- One of two legs of a sliding clamp frame; it carries a pressing bar far below its slide.
- Datum: the top face of the foot on which the leg stands, on the leg's axis.
- Foot: 40 mm wide, with a hole for an M8 screw from below on the axis.
- Slide: its axis is 765 mm up. An 8 mm plate, 150 mm high and centred there, lies on one side of the leg, with 8.4 mm holes at ±30 and ±53 mm and two keys, 8.1 mm wide and 4 mm high, at ±66 mm.
- Two cross rails, 40 mm high, lie on the outer face at 714 and 816 mm. Each is held by a 40 mm angle bracket, one below the lower rail and one above the upper.
- Two more such brackets stand at the datum: one joins the leg's inner face to the foot, the other joins the plate's side of the leg to a rail between the feet.
- Load, 20 mm below the datum: 495 N outward with even goods, up to 990 N, the clamp's whole force, with one hard case in front of this leg.
- A casing comes within 5 mm of the inner face.
- 120 a year.

Plates, rails and brackets meet this leg on several faces, and the frame must take its width from its guides. Slotted 40 x 40 mm profile in 6063-T6 gives an 8.2 mm slot on each face, so every joint can be set by sliding and no cross holes are needed. The plate's keys sit in the same slot.

The worst section is at the plate's lower edge, 710 mm above the force: 990 x 0.71 = 703 N m on 5.46 cm³ is 129 MPa, against a yield of at least 170 MPa. The foot gives way by about 8 mm with even goods and 16 mm at worst, which is accepted because the bar follows the goods.

It is sawn to 876 mm: the upper rail ends at 836 mm, and its bracket needs 40 mm more. The core of the lower end is tapped M8, 32 mm deep, for the foot's screw. The leg is anodised.

CAD program (CadQuery, mm):

```python
"""Side upright."""

import cadquery as cq

SIDE_Z = 910
PROFILE, PROFILE_R, CORE = 40, 4, 6.8  # slotted profile 40 x 40, series 8
SLOT, SLOT_LIP, SLOT_WIDE, SLOT_DEEP = 8.2, 4.5, 20, 12.5
HEAD_Z = 51  # head rails, above and below the slide
HEAD_TOP = HEAD_Z + 1.5 * PROFILE
FOOT_Z = 125
FOOT_TOP = FOOT_Z + PROFILE / 2
CORE_THREAD = 32


def profile(length):
    half, floor = PROFILE / 2, PROFILE / 2 - SLOT_DEEP
    slot = [(SLOT / 2, half), (SLOT / 2, half - SLOT_LIP), (SLOT_WIDE / 2, half - SLOT_LIP), (SLOT_WIDE / 2, floor + 4.5), (SLOT_WIDE / 2 - 4.5, floor)]
    groove = (
        cq.Workplane("XY")
        .polyline([(-x, y) for x, y in slot] + slot[::-1])
        .close()
        .extrude(length)
    )
    bar = (
        cq.Workplane("XY")
        .rect(PROFILE, PROFILE)
        .extrude(length)
        .edges("|Z")
        .fillet(PROFILE_R)
    )
    for angle in (0, 90, 180, 270):
        bar = bar.cut(groove.rotate((0, 0, 0), (0, 0, 1), angle))
    return (
        bar.faces(">Z")
        .workplane(origin=(0, 0, 0))
        .rarray(29.6, 29.6, 2, 2)
        .hole(2 * 3.1)
        .faces(">Z")
        .workplane(origin=(0, 0, 0))
        .hole(CORE)
    )


def upright_length(z):
    return z + HEAD_TOP - FOOT_TOP


# thread in the core of an upright's lower end
result = (
    profile(upright_length(SIDE_Z))
    .faces("<Z")
    .workplane(origin=(0, 0, 0))
    .hole(8, CORE_THREAD)
)
```
